- Seals a flat aluminium lid on the wrist casting of a robot; behind it lie two motors and their plugs.
- Datum: the middle of the casting's opening, which is 92 across and 76 along, with 8 mm corners.
- The lid is 108 across and 98 along. Its middle lies 2 ahead of the datum.
- Four M4 screws pass through at 48 to each side, 45 ahead and 43 behind.
- Both faces are machined or rolled flat.
- The lid stands 0.8 above the casting when screwed down.
- Conductive grinding dust and some oil mist outside; the lid is opened for motor repairs.
- Each wrist has two such lids: 600 gaskets a year.

Both faces are flat, so a thin solid sheet seals them; foam would only be needed on a rough casting. I take NBR, which stands oil, 1 mm thick. The 0.8 mm gap squeezes it by a fifth.

The outline equals the lid's, 108 × 98 mm with 3 mm corners, so it can be laid flush by eye. The window is 88 × 72 mm with 8 mm corners, 2 mm inside the casting's opening all round. The border is then 10 mm wide at the sides, 15 mm in front and 11 mm behind. The four 4.5 mm screw holes lie within it, so the screws also hold the gasket in place. It needs no glue and comes off whole when the lid is opened.

The part in FreeCAD (millimetres):

```python
"""Lid gasket. X runs across, Y to the rear and Z out toward the lid; the datum lies at X = 0, Y = 198, and the casting's face at Z = 60."""

import math

import FreeCAD as App
import Part
from FreeCAD import Vector

CLEARANCE = {3: 3.4, 4: 4.5, 5: 5.5, 6: 6.6, 8: 9, 16: 18}
GASKET = (1, 0.8)


def grid(xs, ys):
    return [(x, y) for x in xs for y in ys]


def both(size, about=0):
    return about - size, about + size


def drilled(d, spots, mouth, end):
    z0, z1 = sorted((mouth, end))
    return [Part.makeCylinder(d / 2, z1 - z0, Vector(x, y, z0)) for x, y in spots]


def panel(xs, ys, radius):
    """A rectangle between two x and two y."""
    (x0, x1), (y0, y1) = sorted(xs), sorted(ys)
    r = radius
    m = r * (1 - math.sqrt(0.5))  # from a side to the middle of a corner's arc
    edges = [
        Part.LineSegment(Vector(x0 + r, y0, 0), Vector(x1 - r, y0, 0)),
        Part.Arc(Vector(x1 - r, y0, 0), Vector(x1 - m, y0 + m, 0), Vector(x1, y0 + r, 0)),
        Part.LineSegment(Vector(x1, y0 + r, 0), Vector(x1, y1 - r, 0)),
        Part.Arc(Vector(x1, y1 - r, 0), Vector(x1 - m, y1 - m, 0), Vector(x1 - r, y1, 0)),
        Part.LineSegment(Vector(x1 - r, y1, 0), Vector(x0 + r, y1, 0)),
        Part.Arc(Vector(x0 + r, y1, 0), Vector(x0 + m, y1 - m, 0), Vector(x0, y1 - r, 0)),
        Part.LineSegment(Vector(x0, y1 - r, 0), Vector(x0, y0 + r, 0)),
        Part.Arc(Vector(x0, y0 + r, 0), Vector(x0 + m, y0 + m, 0), Vector(x0 + r, y0, 0)),
    ]
    return Part.Face(Part.Wire([e.toShape() for e in edges]))


def prism(sketch, z0, z1):
    """Extrudes a sketch between two heights."""
    return sketch.translated(Vector(0, 0, min(z0, z1))).extrude(Vector(0, 0, abs(z1 - z0)))


BAY_X = (110, 236)
LID_X = (147, 245)
LID_HALF = 54
LID_FACE = 60
LID_WINDOW = both(46), (160, BAY_X[1])
LID_SPOTS = grid(both(48), (153, 241))


def gasket(outline, window, face, side, *holes, sheet=GASKET):
    # A flat seal on that side of a face, drawn as thick as it is cut
    cut, fitted = sheet
    seal = prism(outline, *both(cut / 2, face + side * fitted / 2))
    seal = seal.cut(prism(window, *both(2 * cut, face)))
    for d, spots in holes:
        for hole in drilled(d, spots, *both(2 * cut, face)):
            seal = seal.cut(hole)
    return seal


def lid_outline():
    return panel(both(LID_HALF), LID_X, 3)


result = gasket(lid_outline(), panel(*[(a + 2, b - 2) for a, b in LID_WINDOW], 8), LID_FACE, 1, (CLEARANCE[4], LID_SPOTS))
Part.show(result)
```
